People watch a welding robot through windows in its sheet-steel doors. The pane must stop the arc's harmful light, small spatter and a knock from a tool.
1. The door's opening is 600 x 400 mm.
2. The pane lies flat on the inside of the door and is clamped there by a steel frame, 680 x 480 mm outside, with the same opening.
3. Six M4 screws pass through door and pane into the frame, at x -320, 0 and +320 and y ±220 mm from the opening's middle.
4. It warms by up to 30 degrees in use, and the steel round it with it.
5. It is a wearing part: the customer changes it with a hex key.
6. 360 a year, plus spares.

Glass would need a second layer against knocks. Tinted polycarbonate filters the arc and is tough, so one 3 mm sheet is enough. It is routed to shape on a vacuum table, which needs no tooling.

The pane has the frame's outline, 680 x 480 mm with 8 mm corners, so it is held over 40 mm all round the opening.

The holes are 6 mm for M4 screws. Polycarbonate grows about 0.065 mm per metre and degree, steel about 0.012. Over the 320 mm from the middle to the outer screws, 30 degrees make a difference of about 0.5 mm, and the holes allow 1 mm each way. With tight holes the pane would push against its screws and bow or crack. Between each hole and the nearest edge 17 mm of material remain.

The model, in CadQuery:

```python
"""Filter pane."""

import cadquery as cq

WINDOW = (600, 400)
PANE = (680, 480)
PANE_T = 3
PANE_HOLE = 6

WINDOW_HOLES = [(x * (PANE[0] + WINDOW[0]) / 4, y * (PANE[1] + WINDOW[1]) / 4) for x in (-1, 0, 1) for y in (-1, 1)]

pane = (
    cq.Workplane("XY")
    .rect(*PANE)
    .extrude(PANE_T)
    .edges("|Z")
    .fillet(8)
    .faces(">Z")
    .workplane(origin=(0, 0, PANE_T))
    .pushPoints(WINDOW_HOLES)
    .hole(PANE_HOLE)
)

result = pane
```
